A drone lands on two bows of rectangular tube, and each bow hangs under the fuselage at two places. Clamp pieces are needed to hold it there. Datum: the tube's axis, with X across its wide side and Z up.
- Tube: 56 mm wide, 24 mm high, 6 mm corner radii. It bends most here, so it must not be drilled.
- Above it, a plate with two M6 threads at X ±36 has its underside at Z 26. Tubular spacers of 12 mm diameter come down from it through the belly.
- The belly's skin is at Z 17.
- M6 x 50 screws come from below.
- A 3 g landing pushes the tube up with 1.35 kN at each place.
- Grass, mud and rain.
- Two pieces per place, eight per aircraft, 480 a year.

Two equal halves that meet on the tube's axis grip it without a hole. Each is a U, 88 mm wide and 16 mm high, with half of the tube's outline cut out of it and 0.14 mm of room for glue. One shape then serves above and below, and its top stays 1 mm under the belly.

It is cut by water jet from 12 mm plate: a laser would leave fine cracks in the edges of the 7075 chosen below, and the web is stressed most at those edges. The 6.6 mm screw holes run in the plane of the plate, so they are drilled afterwards in a jig.

In a landing the tube pushes up on the 3.9 mm web of the upper half, which is held at the screws. If each half of the load acts at the end of the tube's flat, 14 mm from a screw, the web sees 675 N x 14 mm = 9.5 N m. Over 30 mm³ that is about 320 MPa. 6061-T6 yields near 275 MPa, so I use 7075-T6, near 500 MPa. Left bare, it needs corrosion checks.

The model, in FreeCAD:

```python
"""Bow block, drawn as the upper half. The origin is on the tube's axis, X runs across its wide side, Y is up (the brief's Z) and Z runs along the tube."""

import FreeCAD as App
import Part
from FreeCAD import Vector

SKIN_BOND = 0.14
CLEAR = {3: 3.4, 4: 4.5, 5: 5.5, 6: 6.6, 8: 9}
BOW = (56, 24)
BOW_CORNER = 6
GEAR_BOLT_Y = 36
BOW_BLOCK = (88, 16, 12)


def plate(x0, x1, y0, y1, radius, thickness):
    """A flat piece with rounded corners, even about its own XY plane."""
    box = Part.makeBox(x1 - x0, y1 - y0, thickness, Vector(x0, y0, -thickness / 2))
    corners = [e for e in box.Edges if e.BoundBox.ZLength > thickness / 2]
    return box.makeFillet(radius, corners)


AFT = Vector(0, -1, 0)


def bow_block_blank():
    width, height = BOW
    outline = plate(-BOW_BLOCK[0] / 2, BOW_BLOCK[0] / 2, 0, BOW_BLOCK[1], 1.5, BOW_BLOCK[2])
    box_hole = plate(
        -width / 2 - SKIN_BOND, width / 2 + SKIN_BOND,
        -height / 2 - SKIN_BOND, height / 2 + SKIN_BOND,
        BOW_CORNER + SKIN_BOND, BOW_BLOCK[2] + 2,
    )
    return outline.cut(box_hole)


piece = bow_block_blank()
bores = [
    Part.makeCylinder(CLEAR[6] / 2, BOW_BLOCK[1], Vector(side * GEAR_BOLT_Y, BOW_BLOCK[1], 0), AFT)
    for side in (-1, 1)
]

result = piece.cut(bores).removeSplitter()
Part.show(result)
```
